An outdoor robot charges by driving its front against two spring contacts. This part holds the robot's contacts and a docking sensor behind a window. Datum: middle of the window, on the part's front face; x across, y up, mm.

- Window: 70 × 90, in a metal plate, with a flat seal between plate and part.
- Four M3 studs come through the plate at (±42, ±38).
- Two brass bars, 52 × 20 × 10, their corners rounded to 3.5 in front view, centred at y 29 and y 1, must stand 1.5 proud. M4 threads in their backs at x ±16.
- Sensor, 36 × 18 × 8, its corners also rounded to 3.5, centred at y −28, 1 proud. M3 threads in its back at x ±12; its lead leaves at the middle.
- 44 V, 8 A; 20 N on each bar.
- Rain on the front.
- 120 a year.

Bare live bars in a metal plate need an insulator that stays stiff when warm and wet. Phenolic laminate does this, and it can be milled from sheet without a mould, which 120 a year would not repay.

The block is 96 × 100 × 16 mm. It laps the window by 13 mm at the sides and 5 mm above and below, which gives the seal its land and the studs their place.

Each part sits in its own pocket with 0.1 mm of play a side. The bars' pockets are 8.5 mm deep, so 10 mm bars stand 1.5 mm proud; the sensor's is 7 mm. A rib of 7.8 mm stays between the bars as the insulating path. The floor behind each bar is 7.5 mm. Across its 20 mm height, 20 N bends it to about 50 N·mm / 400 mm³ = 0.13 MPa at the screw holes.

The screws of bars and sensor enter from the back, so none shows in front. Their holes and the lead's run right through the floor, and the flat seal stops rain only round the window: the block alone lets water in through the 0.1 mm gaps. Both bars and the sensor are therefore bedded in soft sealant, of a kind that doesn't attack brass. A bead runs all round the edge of each pocket's floor, clear of the holes. The screws are tightened while it is wet, which presses it into the gaps and still seats the bars on the floor, 1.5 mm proud. What comes out in front is wiped off, since the bars must make contact. The sealant parts by hand when a worn bar is changed.

CAD program (CadQuery, mm):

```python
"""Charging block."""

import cadquery as cq

SIDES = (1, -1)
CLEAR = {2: 2.4, 3: 3.4, 4: 4.5, 5: 5.5, 6: 6.6}
CONTACT = (52, 20, 10)
CONTACT_Y = (29, 1)
DOCK_EYE = (36, 18, 8)
DOCK_EYE_Y = -28
BLOCK, BLOCK_BOLTS, CONTACT_BOLT_X, CONTACT_SEAT, DOCK_BOLT_X = (96, 100, 16), (42, 38), 16, 8.5, 12


def oblong(width, height, radius, depth, y=0):
    return cq.Workplane("XY", origin=(0, y, 0)).rect(width, height).extrude(-depth).edges("|Z").fillet(radius)


BLOCK_POINTS = [(i * BLOCK_BOLTS[0], j * BLOCK_BOLTS[1]) for i in SIDES for j in SIDES]
CONTACT_POINTS = [(s * CONTACT_BOLT_X, y) for y in CONTACT_Y for s in SIDES]
DOCK_POINTS = [(s * DOCK_BOLT_X, DOCK_EYE_Y) for s in SIDES]
BLOCK_POCKETS = [(CONTACT[0] + 0.2, CONTACT[1] + 0.2, y, CONTACT_SEAT) for y in CONTACT_Y] + [(DOCK_EYE[0] + 0.2, DOCK_EYE[1] + 0.2, DOCK_EYE_Y, DOCK_EYE[2] - 1)]

part = oblong(*BLOCK[:2], 5, BLOCK[2])
for width, height, y, depth in BLOCK_POCKETS:  # bars and sensor are bedded here in soft sealant, all round, against rain
    part = part.cut(oblong(width, height, 3.5, depth, y))

result = (
    part
    .pushPoints(BLOCK_POINTS + DOCK_POINTS).hole(CLEAR[3])
    .pushPoints(CONTACT_POINTS).hole(CLEAR[4])
    .pushPoints([(0, DOCK_EYE_Y)]).hole(6)
)
```
